- Seals the side cover of a robot forearm's motor space against coolant mist and dust.
- Datum: rear end of the opening, x = 0; centreline z = 0 (mm).
- Opening: x = 0 to 288, z = ±36.5.
- Sealing face: flat metal round it, from x = −20 to 296, z = ±51. The front 8 mm belong to a second piece, set flush; a lip stands up at x = 296.
- Cover: flat sheet, x = −17 to 295.8, z = ±49. Eight M4 screws at x = −8, 116, 154, 292, z = ±42.
- The screws are drawn down until cover and face are 1 mm apart.
- The cover comes off at each wrist service.
- 2,000 a year, plus spares.

Between screws the cover spans up to 138 mm, and a firm rubber would lift it there. A soft closed-cell NBR foam follows the gap with little force, and its closed cells don't soak up coolant.

- It is 1.5 mm thick. Drawn down to 1 mm it is squeezed by a third, which leaves some spring for a bowed cover and for the joint between the two pieces in front.
- The outline is the cover's own, so the two can be laid edge to edge. Side bars are 12.5 wide, the rear one 17, the front one 7.8.
- The front holes leave only 1.55 mm of foam to the edge. That is the spot to watch for tears.
- A flat frame with round holes suits a steel-rule die: one stroke per piece.

The part in build123d (millimetres):

```python
"""Forearm gasket. It lies on z = 0; the opening's rear end is at x = 184, and y is the brief's z."""

import math
from typing import NamedTuple
from build123d import *

CLEAR = {3: 3.4, 4: 4.5, 5: 5.5, 6: 6.6, 8: 9, 10: 11, 16: 18}


def point(side, level, spot=(0, 0)):
    """level is the coordinate along the side's axis, spot the other two in their order."""
    xyz = list(spot[:2])
    xyz.insert("XYZ".index(side[-1]), level)
    return Vector(*xyz)


def grid(us, vs):
    return [(u, v) for u in us for v in vs]


def corner_arcs(corners):
    """For each corner (u, v) or (u, v, r) of a polygon: the point, or start, middle and end of its fillet."""
    out = []
    for before, here, after in zip([corners[-1], *corners], corners, [*corners[1:], corners[0]]):
        if len(here) == 2:
            out.append([here])
            continue
        tip = Vector(*here[:2])
        back, forth = ((Vector(*p[:2]) - tip).normalized() for p in (before, after))
        half = math.acos(back.dot(forth)) / 2
        leg, sag = here[2] / math.tan(half), here[2] / math.sin(half) - here[2]
        out.append([(p.X, p.Y) for p in (tip + back * leg, tip + (back + forth).normalized() * sag, tip + forth * leg)])
    return out


def polygon(axis, level, corners):
    """Sketch of a polygon with filleted corners across an axis."""
    runs = [[point(axis, level, p) for p in run] for run in corner_arcs(corners)]
    edges = []
    for run, following in zip(runs, [*runs[1:], runs[0]]):
        edges += [Edge.make_three_point_arc(*run)] if len(run) == 3 else []
        edges.append(Edge.make_line(run[-1], following[0]))
    return Face(Wire(edges))


def prism(axis, start, end, corners):
    return Solid.extrude(polygon(axis, start, corners), point(axis, end - start))


def spun(section, place=Location()):
    """A section of (radius, height) revolved about the z of a place."""
    return place * Solid.revolve(polygon("Y", 0, section), 360, Axis.Z)


def rod(diameter, z0, z1, place=Location()):
    return spun([(0, z0), (diameter / 2, z0), (diameter / 2, z1), (0, z1)], place)


class Flange(NamedTuple):
    """Stands in an anticlockwise outline for its edge a to b. Its own corners are (along that edge, out from the bend)."""

    a: tuple
    b: tuple
    angle: float
    corners: list
    holes: list = []

    @property
    def length(self):
        return math.dist(self.a, self.b)

    @property
    def heading(self):
        return math.degrees(math.atan2(self.b[1] - self.a[1], self.b[0] - self.a[0]))


class Sheet(NamedTuple):
    """holes: (u, v, diameter), or the corners of a window. The inside radius of each bend is the thickness."""

    thickness: float
    corners: list
    holes: list = []


def window(u0, v0, u1, v1, r):
    return [(u0, v0, r), (u1, v0, r), (u1, v1, r), (u0, v1, r)]


def punched(spots, diameter):
    return [(u, v, diameter) for u, v in spots]


def flipped(item):
    """A flange's corner, hole or further flange, seen from the side from which the first panel is drawn."""
    if isinstance(item, Flange):
        return item._replace(a=flipped(item.a), b=flipped(item.b))
    return [flipped(p) for p in item] if isinstance(item, list) else (item[0], -item[1], *item[2:])


def panel_of(flange, thickness):
    return Sheet(thickness, flipped([(0, 0), *flange.corners, (flange.length, 0)]), flipped(flange.holes))


def folded(sheet, place=Location()):
    """The panels and bends of a sheet piece; the first panel lies on z = 0."""
    t = sheet.thickness
    corners = [p for item in sheet.corners for p in (item[:2] if isinstance(item, Flange) else [item])]
    holes = [prism("Z", 0, t, h) if isinstance(h, list) else rod(h[2], 0, t, Pos(*h[:2])) for h in sheet.holes]
    panel = prism("Z", 0, t, corners)
    solids = [place * (panel.cut(*holes) if holes else panel)]
    for flange in (item for item in sheet.corners if isinstance(item, Flange)):
        root = place * Pos(*flange.a) * Rot(0, 0, flange.heading)
        height, sense = (2 * t, -1) if flange.angle > 0 else (-t, 1)
        edge = polygon("Y", 0, [(0, 0), (flange.length, 0), (flange.length, t), (0, t)])
        solids.append(root * Solid.revolve(edge, abs(flange.angle), Axis((0, 0, height), (sense, 0, 0))))
        solids += folded(panel_of(flange, t), root * Pos(0, 0, height) * Rot(-flange.angle, 0, 0) * Pos(0, 0, -height))
    return solids


BOX_REAR = 164
FOREARM_END = 472
MOTOR_PLATE = 8
BAY_MOUTH = 36.5
BAY_REAR = 184
FOREARM_COVER_SCREWS = grid((176, 300, 338, FOREARM_END + MOTOR_PLATE / 2), (-42, 42))  # the last pair goes into the second piece, in front
THICK = 3
BAY_GASKET = 1.5  # as cut; its front bar lies on the second piece
FOREARM_COVER = Sheet(THICK, window(BOX_REAR + 3, -49, FOREARM_END + MOTOR_PLATE - 0.2, 49, 3), punched(FOREARM_COVER_SCREWS, CLEAR[4]))
FOREARM_GASKET = Sheet(BAY_GASKET, FOREARM_COVER.corners,
                       [*FOREARM_COVER.holes, window(BAY_REAR, -BAY_MOUTH, FOREARM_END, BAY_MOUTH, 2)])
sheet = FOREARM_GASKET

with BuildPart() as piece:
    add(folded(sheet))

result = piece.part
```
